- The wetted, sealing end of a burette's piston. It slides 45 mm in a honed glass bore of 17.0 mm and must hold its place by friction when the hand lets go.
- It goes on a plastic core. Measured from the core's lower end: 15.4 mm across up to 6.25 mm, then a recess 14.4 mm across from 6.75 to 8.8, then a 16.5 mm shoulder.
- A groove in the core, 12.1 mm across, from 2.25 to 4.75 mm, holds an O-ring 12 x 2, which reagent mustn't reach.
- Loads: 2.5 bar from below, or 57 N; 50 N of pull, the drive's limit, if the piston sticks in the glass; the cylinder's flat floor is the lower stop.
- Must come off the core for cleaning, outside the glass only.
- Dilute acids, alkali and ethanol at 4 to 50 °C; steam at 121 °C.
- 3,000 a year.

PTFE bears the reagents and slides on glass, but it creeps, so it can't keep up its own sealing pressure. The piston is therefore a thin cup, and the O-ring inside does the pressing. The ring has 15.5 - 12.1 = 3.4 mm for its two 2 mm sections, a squeeze of 15%.

Two lips, 17.1 mm across, lie right round the ring. Elsewhere the skirt is 16.7 mm across and 0.6 mm thick, soft enough to follow the ring. The 2.5 mm face rests on the core and takes the pressure.

A bead inside the skirt, 14.7 mm across, snaps behind the core's 15.4 mm nose. To leave, it must spread by 0.35 mm a side, and the glass allows only 0.15 mm. Outside the glass it pulls off. At 50 N the skirt's 30 mm² carry 1.7 MPa.

It is turned from bar, with hollow, bead and lips in one chucking and the lips last, so that they run true to the ring's seat.

The part in CadQuery (millimetres):

```python
"""Piston, face down, with z = 0 at its face; the core's lower end, the brief's datum, rests at z = 2.5."""

import cadquery as cq

BORE = 17
SKIRT_L = 11
PISTON_FLOOR = 2.5
SKIRT_R = 8.35
SKIRT_BORE = 7.75
SKIRT_BEAD = 0.4
BEAD_AT = 9.1
LIP_R, LIP_AT, LIP_W = BORE / 2 + 0.05, (5, 6.5), 0.5
PISTON_SIDE = [(SKIRT_R - 0.3, 0), (SKIRT_R, 0.8), *[p for z in LIP_AT for p in ((SKIRT_R, z - 0.45), (LIP_R, z), (LIP_R, z + LIP_W), (SKIRT_R, z + LIP_W + 0.45))], (SKIRT_R, SKIRT_L)]
PISTON_ROOM = [(SKIRT_R - 0.25, SKIRT_L), (SKIRT_BORE - SKIRT_BEAD, BEAD_AT + 0.3), (SKIRT_BORE - SKIRT_BEAD, BEAD_AT), (SKIRT_BORE, BEAD_AT - SKIRT_BEAD), (SKIRT_BORE, PISTON_FLOOR)]


piston = (
    cq.Workplane("XZ")
    .polyline([(0, 0), *PISTON_SIDE, *PISTON_ROOM, (0, PISTON_FLOOR)])
    .close()
    .revolve(360, (0, 0, 0), (0, 1, 0))  # in the glass its bead can't leave the core
)

result = piston
```
